- Holds three planet pins still in a wheel hub and passes their reaction to the fixed axle.
- Datum: axle centreline.
- Pins: three press seats of 11 mm at radius 47.25, 120° apart. The pins stand out to one side only.
- Axle: 42 involute serrations of module 0.5 and 20° pressure angle, 22 mm over the tips.
- Axial room: 11 mm between a circlip and the end bearing, including a shim of about 1 mm.
- Radial room: 119 mm diameter, since the ring gear slides over it at assembly.
- Peak reaction: 320 N m, or 2.26 kN on each pin, 9 mm from the plate's face.
- It does not rotate. Surroundings: gear grease.
- 400 a year.

With the pins held at one end only, the plate should be as thick as the room allows: 10 mm, which leaves 1 mm for the shim.

A hub of 48 mm diameter carries three arms 22 mm wide. Each arm takes 2.26 kN about 23 mm outside the hub, and that bends it with 65 MPa. The force also acts 14 mm from the plate's middle; these 32 N m twist the arm with some 57 MPa. On its flat sides the push itself adds 15 MPa of shear, which makes an equivalent stress of about 125 MPa there. Round each pin 5.5 mm of steel remain to hold the press fit. Fillets of 8 mm join arms and hub.

The pin seats are the tightest spot. Each pin ends 0.5 mm short of the plate's back and has a chamfer of 0.5 mm, so it bears on 9 mm of its seat, 11 mm wide. The force acts 13.5 mm from the middle of that, and these 30 N m tilt the pin. Together with the push itself, that presses on the seat's mouth with some 230 MPa, besides the pressure of the fit.

The serrations carry less. 320 N m at a radius of 10.5 mm is 30.5 kN; on 42 teeth, 10 mm long and about 0.9 mm high, that presses with some 80 MPa. Quenched and tempered 42CrMo4 plate, which yields at some 750 MPa, takes all this without later hardening, so nothing distorts. The outline is laser-cut, then the pin seats are reamed and the centre is broached.

CAD program (CadQuery, mm):

```python
"""Carrier."""

from math import acos, cos, degrees, hypot, pi, radians, sin, tan
import cadquery as cq


def polar(r, angle):
    return r * cos(radians(angle)), r * sin(radians(angle))


MODULE = 1.5
SUN_TEETH = 21
PLANET_TEETH = 42
PLANET_ORBIT = MODULE * (SUN_TEETH + PLANET_TEETH) / 2
PLANET_ANGLES = (0, 120, 240)
CARRIER_T = 10
CARRIER_HUB = 24
CARRIER_LOBE = 11
PLANET_PIN_D = 11
SERRATION = 0.5
CARRIER_SERRATION = 42


def tip_radius(teeth, module=MODULE):
    return module * (teeth / 2 + 1)


def spline_radius(teeth, module=MODULE):
    """Of the bore from which a spline for these teeth is broached."""
    return module * (teeth / 2 - 0.9)


CARRIER_TIP = tip_radius(CARRIER_SERRATION, SERRATION)
CARRIER_BORE = round(2 * spline_radius(CARRIER_SERRATION, SERRATION), 1)


def gear_flanks(teeth, root, tip, module=MODULE):
    """For each tooth of a 20 degree involute gear, its flanks as points (x, y) from the root over the tip and back; the first tooth points along x."""
    base, involute = module * teeth / 2 * cos(radians(20)), lambda a: tan(a) - a
    half = lambda r: degrees(pi / 2 / teeth + involute(radians(20)) - involute(acos(base / r)))
    radii = [root, (root + tip) / 2, tip]
    return [[[polar(r, 360 * k / teeth + side * half(r)) for r in radii[::-side]] for side in (-1, 1)] for k in range(teeth)]


def spline_flanks(teeth, tip, module=MODULE):
    """The broach's outline for a hub that sits on these teeth."""
    return gear_flanks(teeth, spline_radius(teeth, module) - 0.1, tip + 0.05, module)


CARRIER_SPLINE = spline_flanks(CARRIER_SERRATION, CARRIER_TIP, SERRATION)


def broach(flanks, length):
    outline = cq.Workplane("XY").moveTo(*flanks[0][0][0])
    for k, (rise, fall) in enumerate(flanks):
        if k > 0:
            outline = outline.lineTo(*rise[0])
        outline = outline.threePointArc(rise[1], rise[2]).lineTo(*fall[0]).threePointArc(fall[1], fall[2])
    return outline.close().extrude(length)


carrier = cq.Workplane("XY").circle(CARRIER_HUB).extrude(CARRIER_T)
for angle in PLANET_ANGLES:
    carrier = carrier.union(
        cq.Workplane("XY")
        .pushPoints([polar(PLANET_ORBIT / 2, angle)])
        .slot2D(PLANET_ORBIT + 2 * CARRIER_LOBE, 2 * CARRIER_LOBE, angle)
        .extrude(CARRIER_T)
    )

result = (
    carrier.edges("|Z")
    .filter(lambda e: abs(hypot(e.Center().x, e.Center().y) - CARRIER_HUB) < 0.01 and e.Center().y ** 2 > 1)
    .fillet(8)
    .faces(">Z")
    .workplane(origin=(0, 0, CARRIER_T))
    .hole(CARRIER_BORE)
    .pushPoints([polar(PLANET_ORBIT, a) for a in PLANET_ANGLES])
    .hole(PLANET_PIN_D)
    .cut(broach(CARRIER_SPLINE, CARRIER_T))
)
```
